- A rule on the deck of a bench syringe pump, from which the user reads how far the pusher has moved: 75 mm, in steps of 2 mm.
- Positions are from the right end of the syringe holder (x) and the deck's front edge (y).
- The deck is flat plastic. Its rounded front edge ends at y 2.5.
- The pusher's front side slides along y 10.5, and its left face, the one to read, runs from x 8 to x 98.
- The opening for a removable deck plate begins at x 82.7 and must stay free.
- The surface is wiped with 70% ethanol, often and for years, and fingers pass over it.
- 300 a year, without printing or punching tools.

Ink would sooner or later be wiped off with ethanol, so the marks are engraved. A laser cuts the outline and the ticks from the same 0.5 mm polyester film, which ethanol does not attack. The ticks are 0.3 mm deep and leave 0.2 mm of film beneath.

The flat strip between the deck's rounded edge and the pusher is 8 mm wide. The scale takes 7 mm of it and leaves 1 mm to the pusher. It is 80 mm long and lies from x 7.5 to x 87.5.

All ticks start at the rear edge, right beside the pusher, so the eye has little distance to bridge: 1 mm, and 3 mm at the last mark, where the edge is cut back. They are 0.15 mm wide. Every tenth millimetre and the last mark at 75 mm, which takes the place of 74, are 4.5 mm long, the others 2 mm, so that tens can be counted at a glance. Zero lies 0.5 mm from the left end.

The pusher's left face comes no further left than x 8, so zero lies there and the last mark at x 83. If the scale began at the holder, the face would never come below 7.5 mm on it, and only 67.5 mm of movement could be read.

The right end thus reaches past x 82.7, where the plate's opening begins. The opening's front edge lies at y 8.2, and a straight rear edge at y 9.5 would cover 1.3 mm of it. From 73.5 mm to its right end, the scale's rear edge is therefore cut back by 2 mm, to y 7.5, which leaves 0.7 mm to the opening. The last mark lies 2 mm further forward with it.

The part in build123d (millimetres):

```python
"""Scale. The origin is its left front corner, on the deck at x 7.5, y 2.5."""

from build123d import *

FILM = 0.5  # thickness
SCALE_L = 80
SCALE_W = 7
CUT_X = 73.5  # from here to the right end the rear edge is cut back, clear of the plate's opening
CUT_W = 2
SCALE_ZERO = 0.5
TICK_W = 0.15
TICKS = [(x, 2 if x % 10 and x < 75 else 4.5) for x in (*range(0, 73, 2), 75)]  # place and length

with BuildPart() as rule:
    Box(SCALE_L, SCALE_W, FILM, align=Align.MIN)
    with Locations((CUT_X, SCALE_W - CUT_W)):
        Box(SCALE_L - CUT_X, CUT_W, FILM, align=Align.MIN, mode=Mode.SUBTRACT)
    with BuildSketch(Plane.XY.offset(FILM)):
        for x, length in TICKS:
            rear = SCALE_W - CUT_W if SCALE_ZERO + x > CUT_X else SCALE_W
            with Locations((SCALE_ZERO + x, rear - length / 2)):
                Rectangle(TICK_W, length)
    extrude(amount=-0.3, mode=Mode.SUBTRACT)

result = rule.part
```
